Forty times a year we need the upper face of a drone's starboard centre wing, from the centre plane to a seam at 935 mm, with a constant chord of 538 mm and a section 12% thick. Distances are outboard of the centre plane and aft of the leading edge. It is bonded to the lower skin, a rear spar 332 mm aft, ribs at 30 to 46, 97 to 100 and 878 to 931 mm, and a stiffening 3 mm foam liner. An elevon with a nose radius of 21 mm turns ±25 degrees about a line at 364 mm, between 102 and 876 mm. A fin's 8 mm tongue passes at 935 mm, from 308 to 424 mm aft. Bolts need access at (38, 99.5) and (38, 260), screws at (38, 78) and (38, 380), and cables at the centre, 208 mm aft. It is in compression in 3 g turns, outdoors in the sun.

The liner keeps the skin from buckling, and the skin is the outer face of that sandwich, so it bears load besides giving the shape, the weather face and a mould for the liner. A 3 g turn compresses the panel by 0.17%, and 25 K of sun add 0.14%. That is 0.31%, and it buckles at about 0.35%: a margin of only 1.13, so neither skin nor liner may be made thinner. I form it from ASA, which stands sunlight, with a 0.4 mm wall. Its 0.375 m² then weigh about 0.375 × 0.4 × 1.07 = 0.16 kg. One face of a wing has no undercut, so it lifts off a simple mould, and a router trims the openings.

The edge over the elevon lies 7 mm ahead of the hinge. With the elevon fully up, its round nose ends just there, so the gap stays even through the travel. The cut-out leaves 2 mm at each end of the elevon.

The slot for the fin's tongue runs from 305 to 427 mm. The holes are 15 mm for the bolts and 13 mm for the screws, and the cable opening is 64 mm long. At the centre the skin is cut in the upright plane, so that the two halves butt in spite of the dihedral.

CAD program (build123d, mm):

```python
"""Starboard inner wing upper skin.

Drawn as the port one, with x outboard, y aft of the leading edge and z up from the chord plane, then mirrored: the finished piece lies at negative x.
"""

import math
from functools import cache
from build123d import *

DIHEDRAL, INCIDENCE = 1.5, 2
SEAM, TIP_SEAM, SEAM_GAP = 935, 1850, 0.6
CHORD, TIP_LE, TIP_TE = 538, 40, 407
THICKNESS, CAMBER, CAMBER_END = 0.12, 0.3, 0.66  # share of the chord; slope of the camber line at the nose; share of the chord where the camber ends
SKIN = 0.4
RIM, ROOT_GAP = 0.08, 0.15  # half the bond line between two shells, and between the port and starboard skins
HARD_RIB_X = 38
LOCK_Y = 178
LOCK_X = 917
LOCK_GROOVE = (6, 4.6)
LOCK_SEAT = -7
SLOTS_X, SLOT_Y, SLOT = (157, 410, 552, 798), 27, (41, 4.6)
HARNESS_Y, HARNESS_HOLE = 208, (50, 64)  # y of the cable opening's middle; its size along x, over both halves, and along y
POD_BOLTS_Y, PYLON_SCREWS_Y = (99.5, 260), (78, 380)
END_GAP = 2
SHROUD = 7
ELEVONS = {  # first and last x, y of the hinge at the first, its sweep, length of the rod
    "inner": (102, 876, 364, 0, 86),
    "outer": (989, 1775, 358, 3.5, 150),
}
BAYS = {  # x and y of the cover screws
    "inner": ((111, 238, 365), (260, 315)),
    "controller": ((787, 865), (222, 308)),
    "outer": ((1015, 1064), (36, 145, 255)),
}
COVER_EDGE = 7
COVER_PLAY = 0.3
FLANGE_T = 3
NACELLE_LEAD = (-19, 72)
NACELLE_SCREWS = ((48, 10), (100, 12))
FIN_SCREWS = ((322, 10), (322, -10), (410, 0))
WING = Rot(0, -DIHEDRAL, 0) * Rot(-INCIDENCE, 0, 0)
FLIP = Rot(0, 180, 0)


def steps(a, b, count):
    return [a + (b - a) * k / count for k in range(count + 1)]


def outline(*runs):
    """A closed wire: a spline through each run of points (a run may be one point), and straight lines between the runs."""
    runs = [[Vector(p) for p in run] for run in runs]
    edges = []
    for run, following in zip(runs, runs[1:] + runs[:1]):
        if len(run) > 1:
            edges.append(Edge.make_spline(run, parameters=list(range(len(run)))))
        if (run[-1] - following[0]).length > 1e-6:
            edges.append(Edge.make_line(run[-1], following[0]))
    return Wire(edges)


def lofted(section, a, b, pitch=60):
    """A smooth solid through section(s) at even steps from a to b."""
    return Solid.make_loft([section(s) for s in steps(a, b, max(3, round(abs(b - a) / pitch)))])


def at_x(x, points):
    return [(x, y, z) for y, z in points]


def plan(x):
    """y of the wing's leading and trailing edge."""
    t = max(0, (x - SEAM) / (TIP_SEAM - SEAM))
    return TIP_LE * (0.3 * t + 0.7 * t * t), CHORD + (TIP_TE - CHORD) * (0.6 * t + 0.4 * t * t)


def foil(chord, s, side):
    """A point of the wing section at s squared of the chord: camber in front, a symmetric wedge behind."""
    u = s * s
    camber = CAMBER * u * max(0, 1 - u / CAMBER_END) ** 2
    half = 5 * THICKNESS * (0.2969 * s - 0.126 * u - 0.3516 * u**2 + 0.2843 * u**3 - 0.1036 * u**4)
    return chord * u, chord * (camber + side * half) + side * (SKIN + RIM) * u


def under_face(edges, s, side, depth):
    """The point (y, z) that lies depth under the upper (side 1) or lower (-1) face, at s squared of the chord."""
    le, te = edges
    (y, z), (ya, za), (yb, zb) = (foil(te - le, s + e, side) for e in (0, -1e-5, 1e-5))
    run = math.hypot(yb - ya, zb - za)
    return le + y + side * depth * (zb - za) / run, z - side * depth * (yb - ya) / run


def chord_root(edges, y):
    return math.sqrt(min(max((y - edges[0]) / (edges[1] - edges[0]), 0), 1))


def contour(edges, side, depth=0.0, y0=-1e3, y1=1e3, count=22):
    """Points of one face between y0 and y1, depth under it."""
    return [under_face(edges, s, side, depth) for s in steps(chord_root(edges, y0), chord_root(edges, y1), count)]


def height(x, y, side, depth=0.0):
    return contour(plan(x), side, depth, y, y, 1)[0][1]


def on_skin(x, y, side):
    """A place on the wing's face, with z square to it and pointing out."""
    (_, z), (yi, zi) = (contour(plan(x), side, d, y, y, 1)[0] for d in (0, 1))
    return Location(Plane((x, y, z), x_dir=(1, 0, 0), z_dir=(0, y - yi, z - zi)))


def skin_section(x, side):
    outside, inside = (contour(plan(x), side, d) for d in (0, SKIN))
    for run in (outside, inside):
        run[0] = (run[0][0], side * RIM)
    inside[-1] = (outside[-1][0], outside[-1][1] - side * SKIN)
    return at_x(x, outside), at_x(x, inside)


def hinge_y(name, x):
    first, _, y, sweep, _ = ELEVONS[name]
    return y - (x - first) * math.tan(math.radians(sweep))


def block(x, y, z, place=Location()):
    """A box between the given limits."""
    return place * Solid.make_box(x[1] - x[0], y[1] - y[0], z[1] - z[0], Plane((x[0], y[0], z[0])))


def rod(d, z0, z1, place=Location()):
    return place * Solid.make_cylinder(d / 2, z1 - z0, Plane((0, 0, z0)))


def window(x, y, radius, z=(-80, 80)):
    """An upright prism with round corners."""
    face = Face(Wire.make_polygon([(x[0], y[0], z[0]), (x[1], y[0], z[0]), (x[1], y[1], z[0]), (x[0], y[1], z[0])]))
    return Solid.extrude(face.fillet_2d(radius, face.vertices()), (0, 0, z[1] - z[0]))


def cut(*tools):
    add(list(tools), mode=Mode.SUBTRACT)


def bay_limits(name, more=0.0):
    return [(v[0] - COVER_EDGE - more, v[-1] + COVER_EDGE + more) for v in BAYS[name]]


pod_pads = [Pos(HARD_RIB_X, y, height(0, y, -1) - 3) for y in POD_BOLTS_Y]  # where wing and pod bear on each other
pylon_screws = [on_skin(HARD_RIB_X, y, 1) * Pos(0, 0, FLANGE_T - 0.1) for y in PYLON_SCREWS_Y]
lock_screw = Pos(LOCK_X, LOCK_Y + LOCK_GROOVE[0] / 2 + 2.2, LOCK_SEAT) * FLIP  # only the lower skin has a hole for it


def elevon_notch(name):
    first, last = ELEVONS[name][0] - END_GAP, ELEVONS[name][1] + END_GAP
    corners = [(x, hinge_y(name, x) - SHROUD, -60) for x in (first, last)] + [(last, 600, -60), (first, 600, -60)]
    face = Face(Wire.make_polygon(corners))
    return Solid.extrude(face.fillet_2d(2.2, face.vertices()), (0, 0, 120))


def tongue_notch(spots):
    return window((SEAM - 5, SEAM + 5), (spots[0][0] - 17, spots[-1][0] + 17), 2.2)


def skin_sheet(side, x0, x1):
    def section(x):
        outside, inside = skin_section(x, side)
        return outline(outside, inside[::-1])
    return lofted(section, x0, x1)


def opening(x, y, size, radius):
    return window((x - size[0] / 2, x + size[0] / 2), (y - size[1] / 2, y + size[1] / 2), radius)


def centre_openings(side):
    shared = [elevon_notch("inner"), opening(0, HARNESS_Y, HARNESS_HOLE, 10), *[rod(15, -80, 80, pad) for pad in pod_pads]]
    if side > 0:
        return [*shared, tongue_notch(FIN_SCREWS), *[rod(13, -80, 80, Pos(screw.position)) for screw in pylon_screws]]
    return [*shared, tongue_notch(NACELLE_SCREWS), *[window(*bay_limits(name, COVER_PLAY), 6) for name in ("inner", "controller")],
            *[opening(x, SLOT_Y, SLOT, 2.1) for x in SLOTS_X], rod(9, -80, 80, lock_screw), rod(14, -80, 80, Pos(SEAM + NACELLE_LEAD[0], NACELLE_LEAD[1], 0))]


@cache
def centre_skin(side):
    """The two halves butt under the pylon and over the pod"""
    with BuildPart() as skin:
        add(skin_sheet(side, ROOT_GAP, SEAM - SEAM_GAP / 2))
        cut(*centre_openings(side))
        if side > 0:
            cut(block((-9, ROOT_GAP), (-9, 600), (-60, 60), WING.inverse()))
    return skin.part


piece = centre_skin(1)

with BuildPart() as other:
    add(piece.mirror(Plane.YZ))

result = other.part
```
